- Covers the spanner gap of a robot joint, and is pushed aside by hand for service. Datum: the joint's axis and the rim of the fixed part.
- Screw heads in the gap reach 5.6 mm above the rim and must be open to a spanner from the side.
- Inside: a flange 139 mm across, from 8 to 16 mm up, which doesn't turn against the ring.
- Outside: a turning housing with a 144 mm bore begins 14 mm up. The ring may not rub on it.
- In that bore, screw heads 23 mm up reach out to 140.5 mm across.
- A rubber band, 141.6 mm bore when free, is stretched round the ring.
- Grease, dust, splashes. 2,000 a year.

There is 2.5 mm between flange and housing, and a sliding ring fits it. I give it a 139.4 mm bore and a 143.4 mm outside: 0.2 mm to the flange and 0.3 mm to the turning housing, with a 2 mm wall to support the stretched band.

It is 15.8 mm long, from just over the rim to 2 mm inside the housing. Pushed back, it moves 7 mm until it meets the screw heads. That opens the gap to 7.2 mm, enough for heads that end at 5.6 mm.

Acetal slides dry and doesn't mind grease. Turning so thin a ring from thick tube would waste most of the stock and let it spring out of round, and 2,000 a year supports a simple mould. A draft of 0.6° on both faces thins the wall to about 1.7 mm at the inner end.

The model, in build123d:

```python
"""Sliding ring 32. Its thick end lies on z = 0, which is 0.2 mm above the fixed part's rim; z runs along the joint's axis into the housing."""

from dataclasses import dataclass
from functools import cache
from math import hypot, radians, tan
from build123d import *

CAPTIVE = {3: (6, 0.5), 4: (8, 0.8), 5: (10, 1), 6: (12, 1.6)}  # hard washer under a hexagon head: diameter, thickness


@dataclass(frozen=True)
class Coupling:
    """Hexagon screws stand in a recess; heads and washers pass keyholes in a lip, and a short turn locks them. Each washer spans its slot, and bears with 160 MPa."""

    pilot: float  # radius of the recess
    circle: float  # radius of the screws
    screw: int
    length: int
    lip: float  # thickness of the lip, depth of the recess
    keyhole: float
    gap: float  # room for the spanner
    twist: float
    lock: int  # thread of the radial locating screw
    lock_length: int

    @property
    def neck(self):
        return self.circle - self.keyhole / 2 - 0.5

    @property
    def engaged(self):
        return self.length - CAPTIVE[self.screw][1] - self.lip


SHOULDER_FACE = Coupling(pilot=69, circle=61, screw=6, length=22, lip=10, keyhole=12.4, gap=8, twist=10, lock=4, lock_length=10)
FOREARM_FACE = Coupling(pilot=38, circle=32.5, screw=4, length=14, lip=6, keyhole=8.6, gap=4.5, twist=13, lock=3, lock_length=8)
WRIST_FACE = Coupling(pilot=34.5, circle=30, screw=3, length=12, lip=6, keyhole=6.8, gap=4.5, twist=12, lock=3, lock_length=8)


@dataclass(frozen=True)
class Kit:
    name: str
    bearing: tuple  # number, bore, outside, width
    shoulder: float  # radius behind the bearing's inner ring
    shaft: tuple  # rotor shaft: bore, across its two flats, seat of the encoder ring
    tube: tuple  # wire tube: diameter, wall
    hub: tuple  # its hub: flange radius, thickness, boss radius, screw circle radius, screw
    support: tuple  # ball bearing at its rear: number, bore, outside, width
    circlip: tuple  # thickness, groove, lug height, width
    star: tuple  # brake star: root radius, tip radius, tooth width, thickness
    thrust: tuple  # keyed washer on each side of the star: outside, thickness
    washer: tuple  # the springs that press them together: outside, sheet, free height of one, count
    shim: float  # outside of the shim over them
    pin: tuple  # brake pin: radius at which it stands, diameter
    sleeve: tuple  # its guide: diameter, height, spigot
    solenoid: tuple  # diameter, height, nose thread, nose length, pole thickness
    spring: tuple  # in the pin: wire, outside, active coils, length with the pin lifted, free length
    plate: tuple  # support plate: radius, thickness, height over the end shield
    standoff: float  # radius of the three standoffs and the two dowels
    dowel: tuple  # diameter, length
    ring: float  # radius of the encoder rings
    board: float  # radius of the drive board
    laminate: float  # its thickness
    sockets: float  # radius of the sockets under it
    socket_angles: tuple  # in the order of SOCKETS
    phases: float  # pitch of the motor's plug
    bridges: tuple  # they point at that plug: each one across; high switch, low switch and shunt along
    terminals: tuple  # on the board: x of the one at the window, x of the one at the tube, y, pitch
    can: float  # y of the CAN sockets beside them
    wire: float  # diameter of the 48 V wires
    posts: tuple  # angles of the cap posts
    screw: int  # of end shield, posts and cap

    # Heights over the end shield
    lower_clip = property(lambda s: CLIP_RISE - BEARING_SUNK)
    star_foot = property(lambda s: s.lower_clip + s.circlip[0] + s.thrust[1])
    stroke = property(lambda s: round(s.star_foot + s.star[3] + STAR_GAP, 1))
    pole = property(lambda s: s.sleeve[1] + s.solenoid[1] - s.solenoid[4])
    socket_angle = property(lambda s: dict(zip(SOCKETS, s.socket_angles)))


SOCKETS = ("motor encoder", "output encoder", "brake", "thermistor", "motor")
LARGE = Kit("large", bearing=(6805, 25, 37, 7), shoulder=14, shaft=(19, 23, 22), tube=(18, 2), hub=(21, 3, 13, 17, 3), support=(6703, 17, 23, 4), circlip=(1.2, 23.9, 4.4, 3),
            star=(25, 32.5, 7, 3), thrust=(35, 1.5), washer=(50, 1.25, 2.85, 2), shim=35, pin=(31.5, 5), sleeve=(12, 14.5, 10), solenoid=(19, 17, 8, 3, 2),
            spring=(0.35, 3, 25, 11.5, 18.5), plate=(41, 4, 18), standoff=36.5, dowel=(4, 30), ring=17, board=52, laminate=2.4, sockets=44, socket_angles=(86, 118, 190, 207, 248),
            phases=7, bridges=((-9.5, -1.5, 6.5), (18, 27.3, 35.1)), terminals=(26, -34, 3, 5.08), can=-9.5, wire=3, posts=(45, 135, 225, 315), screw=4)
SMALL = Kit("small", bearing=(6802, 15, 24, 5), shoulder=8.3, shaft=(11.6, 13.8, 13.5), tube=(11, 1.5), hub=(12.5, 2, 7, 9.8, 2), support=(6700, 10, 15, 3), circlip=(1, 14.3, 3.6, 2.2),
            star=(14, 19.5, 5, 1.5), thrust=(22, 1), washer=(22, 0.45, 1.25, 1), shim=21, pin=(18.5, 3), sleeve=(8, 9, 6), solenoid=(12, 10, 5, 2.5, 1.5),
            spring=(0.2, 1.8, 14, 6, 10), plate=(27.5, 3, 10), standoff=23.5, dowel=(3, 20), ring=11, board=33.5, laminate=1.6, sockets=28, socket_angles=(84, 124, 198, 217, 243),
            phases=3.96, bridges=((-7.5, -2, 3.5), (10.5, 15.6, 20.4)), terminals=(18, -20, 2.5, 3.5), can=-7, wire=2, posts=(60, 180, 300), screw=3)
SHIELD = 7  # thickness of the end shield
BEARING_SUNK = 1.5
READER = (10, 16, 4)
RING_WIDTH = 3
RING_GAP = (READER[2] - RING_WIDTH) / 2  # from each encoder ring to the support plate
STAR_GAP = 0.5
CLIP_RISE = 0.3
SHIM = 0.5
HUB_HEADROOM = 0.5
RING_LAP, RUNNING_GAP = 2, 0.3


@dataclass(frozen=True)
class Reducer:
    """Hollow strain wave unit of the high-torque series, with its crossed roller bearing and seals; diameters."""

    flange: float
    thick: float
    circle: float
    count: int
    screw: int
    length: int  # of the flange's screws
    body: float
    depth: float  # body behind the seat
    out: float  # output face before the seat
    overall: float
    bore: float
    shaft: float
    output: float
    output_circle: float
    dowel: tuple  # two of them in the output: diameter, length
    input: float
    input_circle: float
    input_screw: tuple
    torque: tuple  # the greatest mean torque of a cycle that it and its motor bear, and the peak for speeding up
    grams: tuple  # rigid ring and case, output, wave generator


@dataclass(frozen=True)
class Motor:
    """Frameless brushless motor; diameters."""

    outside: float
    stack: float
    winding: float  # overhang at each end
    inside: float
    bore: float
    rim: float
    slots: int
    torque: float
    amps: float
    rpm: int
    grams: tuple  # stator, rotor


RIM_SLANT = 15  # of the rim under the cap, highest at the branch
CREASE = 0.5
HOUSING_WALL = 2.8


@dataclass(frozen=True)
class Module:
    """Origin where the joint's axis (z, toward the cap) meets the axis of the branch (x)."""

    size: int
    radius: float
    nose: float  # origin to the end of the barrel
    band: float  # black gap at the output
    branch: float  # origin to the side face
    branch_radius: float
    blend: float
    rim: float  # height of the slanted rim on the axis
    top: float  # of the cap
    skirt: float  # radius of the bore at the output
    output: Coupling
    side: Coupling
    reducer: Reducer
    motor: Motor
    kit: Kit
    shield_circle: float
    post: tuple  # radius, length
    riser: int  # standoffs under the board
    o_ring: int
    output_length: int  # of the screws in the output flange
    cap_ribs: int
    squeeze: float  # of each spring on the brake star
    ring_wall: float  # of the sliding ring

    seat = property(lambda s: s.reducer.out - s.nose)
    input_end = property(lambda s: s.reducer.overall - s.nose)
    stack_foot = property(lambda s: s.input_end + 1)
    stack_top = property(lambda s: s.stack_foot + s.motor.stack)
    deck = property(lambda s: s.stack_top + s.motor.winding + 3)
    shield_top = property(lambda s: s.deck + SHIELD)
    bearing_foot = property(lambda s: s.shield_top - BEARING_SUNK - s.kit.bearing[3])
    lower_clip = property(lambda s: s.shield_top + s.kit.lower_clip)
    star_foot = property(lambda s: s.shield_top + s.kit.star_foot)
    spring_foot = property(lambda s: s.star_foot + s.kit.star[3] + s.kit.thrust[1])
    upper_clip = property(lambda s: s.spring_foot + s.kit.washer[3] * (s.kit.washer[2] - s.squeeze) + SHIM)
    plate_foot = property(lambda s: s.shield_top + s.kit.plate[2])
    plate_top = property(lambda s: s.plate_foot + s.kit.plate[1])
    shaft_end = property(lambda s: s.plate_foot - RING_GAP)
    board_foot = property(lambda s: s.plate_top + s.riser)
    board_top = property(lambda s: s.board_foot + s.kit.laminate)
    rim_top = property(lambda s: s.rim + s.radius * tan(radians(RIM_SLANT)))
    barrel = property(lambda s: s.radius - CREASE)
    room = property(lambda s: round(s.barrel - HOUSING_WALL - (s.rim_top - s.deck) * tan(radians(1)), 1))
    sleeve = property(lambda s: s.motor.outside / 2 + 3)
    throat = property(lambda s: s.motor.outside / 2 - s.motor.rim + 0.5)  # behind the stator; it takes the end shield's spigot
    wire_way = property(lambda s: round((s.sleeve + s.room) / 2))
    flange_thick = property(lambda s: s.output.lip + s.band)
    flange_face = property(lambda s: -s.nose - s.flange_thick)
    hub_seat = property(lambda s: s.kit.hub[1] + s.kit.hub[4] + HUB_HEADROOM)
    tube_foot = property(lambda s: s.flange_face + s.hub_seat - s.kit.hub[1])
    tube_top = property(lambda s: s.board_foot + 2)
    ring_bore = property(lambda s: s.skirt - RUNNING_GAP - s.ring_wall)
    web = property(lambda s: 6 if s.kit is LARGE else s.stack_top - s.input_end)  # of the rotor hub, under its screws
    window = property(lambda s: (round(0.45 * s.side.circle), round(0.08 * s.side.circle), round(0.56 * s.side.circle), s.room - 4))  # width, from, to, floor


J32 = Module(32, radius=75, nose=88, band=14, branch=95, branch_radius=74, blend=5, rim=60, top=95, skirt=72, output=SHOULDER_FACE, side=SHOULDER_FACE,
             reducer=Reducer(142, 11, 132, 12, 5, 20, 115, 32.5, 25, 64.5, 36, 44, 97, 72, (6, 16), 54, 45, (4, 10), (280, 433), (2450, 850, 400)),
             motor=Motor(115, 25, 6.5, 87, 72, 2.8, 24, 4.3, 30, 3000, (924, 367)),
             kit=LARGE, shield_circle=63.5, post=(58, 65), riser=30, o_ring=56, output_length=25, cap_ribs=17, squeeze=0.9, ring_wall=2)
J17 = Module(17, radius=44, nose=70.3, band=8, branch=55, branch_radius=42, blend=3, rim=36, top=64, skirt=41, output=WRIST_FACE, side=FOREARM_FACE,
             reducer=Reducer(80, 7, 74, 12, 3, 12, 64, 28.5, 20, 55.5, 19, 24, 54, 40, (3, 10), 32, 25.5, (3, 16), (32, 70), (560, 190, 120)),
             motor=Motor(60, 10, 4.5, 43, 33, 1.8, 18, 0.5, 5.5, 4000, (140, 54)),
             kit=SMALL, shield_circle=33.5, post=(36, 45), riser=25, o_ring=30, output_length=12, cap_ribs=0, squeeze=0.35, ring_wall=1.5)


def broken(corners):
    """Corners (radius, z) of a closed outline; a third number chamfers that corner."""
    points = []
    for k, (r, z, *size) in enumerate(corners):
        if not size:
            points.append((r, z))
            continue
        for other in (corners[k - 1], corners[(k + 1) % len(corners)]):
            share = size[0] / hypot(other[0] - r, other[1] - z)
            points.append((r + (other[0] - r) * share, z + (other[1] - z) * share))
    return points


def half_section(corners):
    with BuildSketch(Plane.XZ) as half:
        with BuildLine():
            Polyline(*broken(corners), close=True)
        make_face()
    return half.sketch


def ring_start(j):
    """The ring of wrist 1 stands back, so that its band can close in on the slimmer wrist 2."""
    return 2.5 if j is J17 else 0.2


def ring_section(j):
    length = j.band + RING_LAP - ring_start(j)
    lean = length * tan(radians(0.6))
    return [(j.ring_bore, 0), (j.ring_bore + j.ring_wall, 0), (j.ring_bore + j.ring_wall - lean, length), (j.ring_bore + lean, length)]


@cache
def make_sliding_ring(j):  # it slides back into the skirt to let the spanner in
    with BuildPart() as ring:
        revolve(half_section(ring_section(j)), Axis.Z)
    return ring.part


result = make_sliding_ring(J32)
```
